A hardened, ground rod of 3.95 mm slides 2.4 mm up and down through the wall of a small air cylinder, and this piece guides it there and keeps its O-ring in place. It sits in a 7 mm H7 bore in an aluminium body, 1.6 mm deep from a shoulder to the floor of the space above, which it must not pass; below the shoulder lies the O-ring in a 5.73 mm gland, pushing upward with air at up to 8 bar. The rod comes in from above during assembly, the gripper works at 5 to 80 °C, and the yearly need is 1,000.

Air under the seal pushes the bush out of its seat with 0.8 x 13.5 mm² = 11 N, and 1.6 mm of length leaves no room for a clip. So the fit alone must hold it: the outside is 7.035, a heavy press in the 7 mm bore.

Phosphor bronze runs well against a ground steel rod. I turn the bore and the press diameter in one chucking to keep them concentric. The bore is 4.0 before pressing; I estimate that the tightest fit closes it by 0.02, which leaves the rod 0.03 of play.

A slim lead on the lower outside edge starts the press. The bore is chamfered at the top, where the rod enters.

The model, in CadQuery:

```python
"""Rod bush."""

import cadquery as cq

WELL_Z = 20.1
ROOF_Z = 16.5
ROOF_T = 0.7  # under the rod seal
ROD_BORE_D = 4
BUSH_D = 7  # seat H7
BUSH_PRESS = 0.035  # outside u7; the press alone holds the bush against the air under the rod seal
GLAND_W = 1.3
EDGE = 0.3  # lead-in chamfers
GLAND_Z = ROOF_Z + ROOF_T
BUSH_Z = GLAND_Z + GLAND_W
BUSH_L = WELL_Z - BUSH_Z

outside, inside = (BUSH_D + BUSH_PRESS) / 2, ROD_BORE_D / 2
bush = (
    cq.Workplane("XZ")
    .polyline([
        (inside, 0),
        (outside - EDGE / 2, 0),
        (outside, EDGE),
        (outside, BUSH_L),
        (inside + EDGE / 2, BUSH_L),
        (inside, BUSH_L - EDGE),
    ])
    .close()
    .revolve(360, (0, 0, 0), (0, 1, 0))
)

result = bush
```
